A switch-fuse needs a flat terminal that takes current from a cable lug to a fixed contact inside the housing. Heights are from the switch's shaft axis.

- Current: 125 A continuous, 70 K rise at most.
- Lug: M8, 20 mm wide, bolted from the front at height 70.5 mm with 13 N m. A caged nut sits behind.
- Fixed contact: copper plate 4 mm thick, standing edge-on to the terminal on its centreline. Its tail spans heights 36 to 46 mm and comes flush with the terminal's front. The two become one conductor.
- Housing: a slot 20.4 mm wide and 3.2 mm deep, open at the top, which ends at 81 mm. Above 57.5 mm the housing's front is cut back and the slot is only 1.6 mm deep, so that the lug meets the terminal and not the plastic. At height 51 mm a rib 3.8 mm high enters from each side, to 8.6 mm from the centreline. The ribs must stop the terminal sliding when a cable pulls. The housing is two halves, split on the centreline, which close on the terminal from the sides.
- Presses take copper up to 4 mm thick.
- 120,000 a year.

The lug lies flat and the contact stands edge-on, so one blank can't easily serve both. I make the terminal as a plain flat strip, blanked from half-hard copper ETP, and laser-weld the contact into it. Silver plating follows the weld.

The strip is 20 × 3 mm, as wide as the lug. A slot 4.1 mm wide and 11 mm long, open at the foot, takes the contact's 10 mm tail and gives a weld seam on both sides.

Notches 4 mm high and 2 mm deep fit over the housing's ribs, so cable pull goes into the plastic and not into the contact. They leave 16 × 3 = 48 mm². The narrowest path runs aslant, from the rounded end of the contact's slot to the notch, and is 6.76 mm wide on each side: 2 × 6.76 × 3 = 40.6 mm², and 125 / 40.6 = 3.1 A/mm².

The 8.5 mm hole clears the M8 bolt, with a 0.5 mm countersink in front to lead it in. The strip ends at 78.3 mm, which leaves about 3.5 mm of copper beyond the hole.

The part in build123d (millimetres):

```python
"""Terminal."""

from build123d import *

DRAFT = 0.5
BAR = 3
TERMINAL_WIDTH = 20
TERMINAL_TOP = 78.3
TERMINAL_FOOT = 36
BOLT_HEIGHT, BOLT_HOLE, BOLT_CHAMFER = 70.5, 8.5, 0.5
KEY_HEIGHT, KEY_WIDTH, KEY_DEPTH, TENON = 51, 4, 2, 10
KNIFE = 4


def outline(points, radius=0):
    with BuildSketch() as sketch:
        Polygon(*points, align=None)
        if radius:
            fillet(sketch.vertices(), radius)
    return sketch.sketch


def about_y(points):
    return [*points, *[(-x, y) for x, y in reversed(points)]]


def prism(sketch, start, end, angle=DRAFT):
    """The sketch extruded along Z from start to end, narrowing by the draft angle."""
    root = Plane((0, 0, start), z_dir=(0, 0, end - start))
    solids = [Solid.extrude(Pos(Z=start) * face, (0, 0, end - start)) for face in sketch.faces()]
    return Part([s.draft(s.faces() - s.faces().filter_by(Plane.XY), root, angle) if angle else s for s in solids])


def pad(sketch, start, end, angle=DRAFT, on=Plane.XY):
    add(on * prism(sketch, start, end, angle))


def terminal_outline():
    half, low, high = TERMINAL_WIDTH / 2, KEY_HEIGHT - KEY_WIDTH / 2, KEY_HEIGHT + KEY_WIDTH / 2
    mortise = KNIFE / 2 + 0.05
    return about_y([(mortise, TERMINAL_FOOT + TENON + 1), (mortise, TERMINAL_FOOT), (half, TERMINAL_FOOT), (half, low),
                    (half - KEY_DEPTH, low), (half - KEY_DEPTH, high), (half, high), (half, TERMINAL_TOP)])


with BuildPart() as terminal:
    pad(outline(terminal_outline(), 0.8), 0, BAR, 0)
    with Locations((0, BOLT_HEIGHT, BAR)):
        CounterSinkHole(BOLT_HOLE / 2, BOLT_HOLE / 2 + BOLT_CHAMFER, counter_sink_angle=90)

result = terminal.part
```
